This is one pole's length of a switch rotor: it turns a pair of copper blades through 90° and passes torque to the next pole. Datum: pole plane and shaft axis, mm.

- Blades: 16 wide, 51 long, 2 thick, inner faces 3.5 apart when closed. Inward ridges are 0.5 high and 11.5 long. When open, the ridges must rest 2.0 apart.
- A 4 mm tubular rivet, 3 mm bore, 13.6 over its heads, joins the blades, with a leaf spring 15.5 wide under each head to press them together. It must float on a 2.5 × 24 spring pin along the shaft.
- Housing: room at least 28.5 diameter between ledges at ±13.55, then bores of 26.4.
- The next rotor pieces are 37.5 away, centre to centre, except the drive end beside the outer pole on the lever's side: its dogs reach to 16.25 from the pole plane. Their dogs are two opposite quarter-rings, radii 9.6 to 12.9, 5 long.

If a contact sticks, 20 N m passes through. Arcs burn close by, so the material must not feed a flame. Build rate: 100,000 a year.

Flame-retardant PA6-GF30 insulates the blades and is strong enough for dogs in one piece with the body. It is injection moulded, with slides for the cross slot and cores for the hollow ends.

The barrel is 28 mm across and 26.7 mm long, which leaves 0.2 mm at each ledge; 26 mm journals run in the bores. The slot is 16.4 × 14.5 mm, enough for blades, springs and rivet heads. A 3 mm web between the blades stops them closing further than 2.0 mm at the ridges, which pass in shallow channels. Its edges taper so the riveted pair slides on, and a notch stops the rivet in line with the pin's hole. That hole is blind at one end, behind a boss.

The dogs at the two ends are turned 90° to each other, so equal pieces mesh. At 20 N m each takes 890 N on about 3.3 × 4.6 mm, some 60 MPa.

The model, in build123d:

```python
"""Carrier. One pole's length of the rotor: a slot between closed walls, hollow ends with dogs. The riveted blades slide in over the web."""

from build123d import *

PITCH = 37.5
SIDES = (1, -1)
DRAFT, FIT, PLAY = 0.6, 0.1, 0.2  # degrees; a side, at rest and running
WALL = 3
BORE_DRAFT = 1
BLADE_W = 16
RIDGE_L = 11.5
RIDGE_H = 0.5
RIVET_D = 4
RIVET_HOLE = 4.2
PIN_D = 2.5
PIN_END = -10
ROTOR_R = 14
JOURNAL_R, ROTOR_WALL, DOG_L = 13, 3.5, 5
BARREL_L = 26.7
BAY_L, PIN_BOSS = 14.5, (7.5, 2.5)  # the carrier's slot, and the boss round the pin's blind hole
WEB_T, WEB_H, WEB_TIP, WEB_LEAD = 3, 20, 1, 3  # open blades rest on the web's edges
CARRIER_L = PITCH - DOG_L - 2 * PLAY
FROM_Y = (Align.CENTER, Align.MIN)
FROM_Z = (Align.CENTER, Align.CENTER, Align.MIN)


def dogs():
    """Two opposite quarters of a ring, which mesh with the next rotor piece's."""
    with BuildSketch() as quarters:
        with PolarLocations(0, 2), Locations((FIT / 2, FIT / 2)):
            Rectangle(ROTOR_R, ROTOR_R, align=Align.MIN)
        Circle(JOURNAL_R - FIT, mode=Mode.INTERSECT)
        Circle(JOURNAL_R - ROTOR_WALL + FIT, mode=Mode.SUBTRACT)
    return quarters.sketch


left_dogs = 90

teeth, floor, seat = dogs(), BAY_L / 2 + WALL, RIVET_HOLE / 2 + PLAY
with BuildPart() as web:
    with BuildSketch(Plane.YZ):
        side = [(WEB_H / 2, 0), (WEB_H / 2, WEB_TIP / 2), (WEB_H / 2 - WEB_LEAD, WEB_T / 2 - FIT)]
        Polygon(*side, (0, WEB_T / 2), *[(-y, z) for y, z in side[::-1]], align=None)
    extrude(amount=BLADE_W / 2 + 2 * PLAY, both=True)
    with BuildSketch(Plane.XZ):  # the ridges pass here
        with Locations((0, WEB_T / 2 - RIDGE_H - FIT)):
            Rectangle(RIDGE_L + 2 * (RIDGE_H + PLAY), WEB_T, align=FROM_Y)
    extrude(amount=WEB_H, both=True, taper=-DRAFT, mode=Mode.SUBTRACT)
    with BuildSketch():  # the rivet stops in this notch, in line with the pin's hole
        Circle(seat)
        Polygon((-seat, 0), (seat, 0), (RIVET_D, WEB_H), (-RIVET_D, WEB_H), align=None)
    extrude(amount=WEB_T, mode=Mode.SUBTRACT)
with BuildPart() as carrier:
    Cylinder(ROTOR_R, BARREL_L / 2, align=FROM_Z)
    Cylinder(JOURNAL_R, CARRIER_L / 2, align=FROM_Z)
    with BuildSketch(Plane.XZ):
        Rectangle(BLADE_W + 2 * PLAY, BAY_L)
    extrude(amount=ROTOR_R + 1, both=True, taper=-DRAFT, mode=Mode.SUBTRACT)
    with BuildSketch(Plane.XY.offset(floor)):
        Circle(JOURNAL_R - ROTOR_WALL - FIT)
    extrude(amount=PITCH / 2, taper=-DRAFT, mode=Mode.SUBTRACT)
    fillet(carrier.edges(Select.LAST).group_by(Axis.Z)[0], WALL / 3)
    add(web.part)
    mirror(about=Plane.XY)
    with BuildSketch(Plane.XY.offset(-floor)):
        Circle(PIN_BOSS[0] / 2)
    extrude(amount=-PIN_BOSS[1], taper=BORE_DRAFT)
    with Locations((0, 0, PIN_END - 2 * PLAY)):
        Cylinder(PIN_D / 2, PITCH, align=FROM_Z, mode=Mode.SUBTRACT)
    for side, turn in zip(SIDES, (0, left_dogs)):
        with BuildSketch(Plane.XY.offset(side * CARRIER_L / 2)):
            add(teeth, rotation=turn)
        extrude(amount=side * DOG_L, taper=DRAFT)

result = carrier.part
```
